The steered wheel of a forklift leg turns about this upright pin, which runs in two tapered roller bearings, 65 x 100 x 23, filling z 293 to z 343 above the ground with a 4 mm gap between them. Below them a steering gear with an 84 mm bore lies on the pin at z 285, held by six M8 screws on a 120 mm circle, and its rim hangs down around the pin with 186 mm inside; the wheel's arm, 100 wide, is welded on from below at z 258, between 42 and 82 mm from the axis. The wheel stands 15 mm to the other side of the axis and pushes up with 17 kN, with up to 3.4 kN sideways at the floor, while the gear turns the pin with up to 500 N m. A disc on top, with three M8 screws on a 36 mm circle, clamps the bearings, and a 1 mm shim, 50 x 62, lies between the disc and the pin's end. Yearly need: 300.

One turned piece of S355 does the whole job: the steel welds readily to the arm, and the stresses don't call for more.

At the bottom is a crown, 184 in diameter and 27 thick. It fits inside the gear's rim with 1 mm to spare and reaches out over the arm. At the collar's edge, 42 mm from the axis, wheel load and side push bend it with 17 x 0.057 + 3.4 x 0.271 = 1.9 kN m, which gives about 155 MPa even if only the arm's width of 100 mm takes it.

An 84 mm collar centres the gear and ends at z 293, where its shoulder passes the wheel load up into the lower bearing. The journal above it is 65.02 mm, a light press fit in both bearings. At its foot the bending stress is about 46 MPa.

The journal stops at z 342, 1 mm below the upper bearing's end. The shim fills that gap and sets the preload.

The part in build123d (millimetres):

```python
"""Kingpin."""

from math import radians, tan
from build123d import *

Z = Vector(0, 0, 1)
CUT = Mode.SUBTRACT
PITCH = {3: 0.5, 4: 0.7, 5: 0.8, 6: 1, 8: 1.25, 10: 1.5, 12: 1.75, 16: 2, 20: 2.5}
CORE = {3: 2.5, 4: 3.3, 5: 4.2, 6: 5, 8: 6.8, 10: 8.5, 12: 10.2, 16: 14, 20: 17.5}
tight = 0.02
leg_gear_pcd = 120
crown_z, crown_t, crown_d, collar_d = 258, 27, 184, 84
taper, taper_gap, taper_z = (65, 100, 23), 4, 293  # ISO 355 bearing 32013
taper_top = taper_z + 2 * taper[2] + taper_gap
kingpin_pcd = 36
shim_t = 1


def at(point, way=Z):
    """A place whose z axis points along way."""
    return Plane(point, z_dir=way).location


def ring_of(pcd, count, z=0, start=0):
    return [Vector(pcd / 2, 0, z).rotate(Axis.Z, start + 360 * k / count) for k in range(count)]


def boss(d, points, way, length, mode=Mode.ADD):
    with Locations(*(at(p, way) for p in points)):
        Cylinder(d / 2, length, align=(Align.CENTER, Align.CENTER, Align.MIN), mode=mode)


def hole(d, points, way, depth):
    boss(d, points, way, depth, CUT)


def drilled(d, points, way, depth):
    """Blind holes that end in the drill's point."""
    hole(d, points, way, depth)
    with Locations(*(at(Vector(p) + way * depth, way) for p in points)):
        Cone(d / 2, 0, d / 2 / tan(radians(59)), align=(Align.CENTER, Align.CENTER, Align.MIN), mode=CUT)


def tapped(size, points, way, depth):
    """Blind threads, drilled three pitches deeper."""
    drilled(CORE[size], points, way, depth + 3 * PITCH[size])
    hole(size, points, way, depth)


def turned(profile, edge=0.5, plane=Plane.XY, mode=Mode.ADD):
    """Revolves (radius, height) points, given anticlockwise, and chamfers their square outside corners."""
    points = []
    for a, b, c in zip(profile[-1:] + profile, profile, profile[1:] + profile[:1]):
        into, out = (Vector(b) - Vector(a)).normalized(), (Vector(c) - Vector(b)).normalized()
        points += [Vector(b) - into * edge, Vector(b) + out * edge] if edge and b[0] and into.cross(out).Z > 0.99 else [Vector(b)]
    with BuildSketch(Plane(plane.origin, plane.x_dir, -plane.y_dir)) as section:
        Polygon(*((p.X, p.Y) for p in points), align=None)
    revolve(section.sketch, Axis(plane.origin, plane.z_dir), mode=mode)


cut = True

journal, gear_z, top = (taper[0] + tight) / 2, crown_z + crown_t, taper_top - shim_t
with BuildPart() as pin:
    turned([(0, crown_z), (crown_d / 2, crown_z), (crown_d / 2, gear_z), (collar_d / 2 - 0.02, gear_z), (collar_d / 2 - 0.02, taper_z),
            (journal, taper_z), (journal, top), (0, top)], 1)
    if cut:
        tapped(8, ring_of(kingpin_pcd, 3, top), -Z, 16)
        hole(8, ring_of(leg_gear_pcd, 6, crown_z), Z, crown_t)

result = pin.part
```
